Six sockets leave a pH meter through holes in its rear wall, and splashes (IP54, water or 70% ethanol) must not follow them in. Measured from the console's middle and the bench (x, z in mm), their noses are 12.7 round at 55,21.1, 6 round at 37,18.6 and 22,15.1, 12 x 11 at 2,18.1, 30.8 x 12.5 at -28,18.9 and 9 x 11 at -57,18.1, the last three with 0.5 corners. The wall's holes are 1 mm larger all round, but 2.3 at x 22 and 0.1 at x 55; between the wall's inner face and the socket bodies there is at least 1.3 mm, except about 0.8 at x 55, where a nut draws the socket to the wall. All six sockets are pushed through together on one board, 5,000 times a year.

One sheet closes all six gaps, where separate rings would have to be placed one by one. It is 1 mm EPDM with an adhesive back, die-cut, and sticks to the inside of the wall before the sockets come through. EPDM stays elastic in water and ethanol.

Each hole is 0.4 mm smaller than its nose on every side: 5.2 mm on a 6 mm nose, 11.9 mm on the 12.7 mm one. The rubber stretches as the nose enters and hugs it, which also takes up small errors in the sockets' places on the board.

At 1 mm the sheet fits the 1.3 mm in front of most sockets without pushing them back. At the pH socket only about 0.8 mm is left, so the nut squeezes the rubber there as well.

The sheet measures 132 x 26 mm. At least 4.9 mm of rubber remains between any hole and the edge, which gives the adhesive a closed band and the die's blades enough room.

The part in FreeCAD (millimetres):

```python
"""Port seal. x runs from the console's middle, y up the wall from 19.5 above the bench, and z into the console from the adhesive face at z = 0."""

import FreeCAD as App
import Part
from FreeCAD import Vector

PCB = 1.6
BOARD_Z = 11
SOCKETS = {  # x, body (width, depth, height), height of axis, nose and mouth (width, height, corner, length)
    "pH socket": (55, (14.7, 15, 15.5), 8.5, (12.7, 12.7, 0, 8.7), None),  # BNC, 1/2-28 bulkhead thread
    "Reference socket": (37, (8, 12, 10), 6, (6, 6, 0, 5), (2, 2, 0, 10)),  # 2 mm
    "Temperature socket": (22, (12, 11, 5), 2.5, (6, 6, 0, 3), (3.6, 3.6, 0, 14)),  # 3.5 mm jack
    "USB socket": (2, (12, 12.5, 11), 5.5, (12, 11, 0.5, 4), (8.5, 7.8, 1, 9)),  # USB-B
    "Serial socket": (-28, (30.8, 8.5, 12.5), 6.25, (30.8, 12.5, 0.5, 4), None),  # D-sub 9
    "Power socket": (-57, (9, 11, 11), 6.5, (9, 11, 0.5, 3.5), (6.3, 6.3, 0, 10))}  # 5.5 x 2.1 jack
PORT_SEAL, PORT_SEAL_Z, PORT_GRIP = (132, 26, 1), 19.5, 0.4


def slab(size, corner, depth, at=(0, 0)):
    """A block up from z = 0, centred on a spot, with round upright edges."""
    width, height = size[:2]
    block = Part.makeBox(width, height, depth, Vector(at[0] - width / 2, at[1] - height / 2, 0))
    return block.makeFillet(corner, [e for e in block.Edges if e.BoundBox.ZLength > depth / 2])


def opening(size, corner, depth, at):
    """A hole up from z = 0: a slot with round corners, or round if no radius is given."""
    if corner:
        return slab(size, corner, depth, at)
    return Part.makeCylinder(size[0] / 2, depth, Vector(at[0], at[1], 0))


def grown(size, by):
    return size[0] + 2 * by, size[1] + 2 * by


def nose_height(name):
    """Above the board: a round nose lies on its socket's axis, a square one is the body's own end."""
    _, body, axis, port, _ = SOCKETS[name]
    return body[2] / 2 if port[2] else axis


PORT_HOLES = [((x, BOARD_Z + PCB + nose_height(name) - PORT_SEAL_Z), grown(port, -PORT_GRIP), port[2]) for name, (x, _, _, port, _) in SOCKETS.items()]

seal = slab(PORT_SEAL, 2, PORT_SEAL[2])  # sticks inside the rear wall and hugs each socket's nose
for at, size, corner in PORT_HOLES:
    seal = seal.cut(opening(size, corner, PORT_SEAL[2], at))

result = seal
Part.show(result)
```
